A machine's sheet-steel hood lifts off for service. Design the piece that lets each side of it be screwed to the chassis.

Using x rearward from the front axle and z from the floor, the hood's side skirt is a narrow strip. At x = 581 it runs from z = 511 to 542, and at x = 640 from 525 to 557. The chassis side plate below it lies in the same plane and is 3 mm thick. It has 6.6 mm holes at x = 581 and 640, both at z = 378, with the screws entering from outside.

Your part is joined to the skirt's inner face and must slide down inside the side plate as the hood is lowered. It carries only the hood's weight and the shaking of site travel. Two per machine, 200 a year.

The screws are more than 130 mm below the skirt, so the tab is a tall flat plate that hangs down behind the side wall. It is 99 mm wide, which leaves about 20 mm beyond each screw.

Its sloping top ends 10 mm below the skirt's upper edge. That leaves about 20 mm of overlap on the skirt for welding, and keeps the tab clear of the hood's upper seam.

I make it 6 mm thick in S235, although the load would allow less. That gives each M6 hole a full diameter of thread, so there are no loose nuts behind the wall. The blank is laser cut, then chamfered, and the holes are drilled and tapped.

The two lower corners have 12 mm radii, which take off their sharp points. They don't guide the tab sideways, though: its outer face is flush with the side plate's inner face, so a square lower edge would land on top of the plate if the hood came down even slightly to one side. That edge therefore has a 2 mm chamfer on both faces, so that the same tab leads itself in on either side, from up to 2 mm off. The chamfer runs on round both corner radii, because the plate's top rises toward the rear and meets the rear corner first. It carries on up the two sides, so that the cutter follows one unbroken line on each face. The tab is powder coated with the hood.

CAD program (CadQuery, mm):

```python
"""Hood tab, drawn flat: x runs rearward from the front axle, y is the height above the floor, and the thickness lies along z."""

import math
import cadquery as cq

HOOD_CENTRE, HOOD_R = (880, -556), 1173  # inside face
HOOD_LEAN = 20
BEVEL_DROP = 35
HOOD_SCREWS = [(581, 378), (640, 378)]
TAB_T = 6
TAB_LEAD_IN = 2  # leads the tab in behind the side plate


def sin(degrees):
    return math.sin(math.radians(degrees))


def cos(degrees):
    return math.cos(math.radians(degrees))


def polar(start, length, angle):
    return start[0] + length * cos(angle), start[1] + length * sin(angle)


def hood_z(x, bevels=0):
    """The hood's inside height: on top, or (bevels = 1) at the lower edge of its bevel."""
    cx, cz = polar(HOOD_CENTRE, bevels * BEVEL_DROP, HOOD_LEAN - 90)
    return cz + math.sqrt(HOOD_R**2 - (x - cx) ** 2)


(x0, z), (x1, _) = HOOD_SCREWS
tab = (
    cq.Workplane("XY")
    .polyline([(x0 - 20, z - 18), (x1 + 20, z - 18), *((x, hood_z(x, 1) - 10) for x in (x1 + 20, x0 - 20))])
    .close()
    .extrude(TAB_T)
    .edges("|Z")
    .edges("<Y")
    .fillet(12)
)
tab = tab.cut(cq.Workplane("XY").pushPoints(HOOD_SCREWS).circle(6 / 2).extrude(TAB_T))
tab = tab.edges("|X").chamfer(TAB_LEAD_IN)  # from the lower edge it runs on round the corners and up the sides

result = tab
```
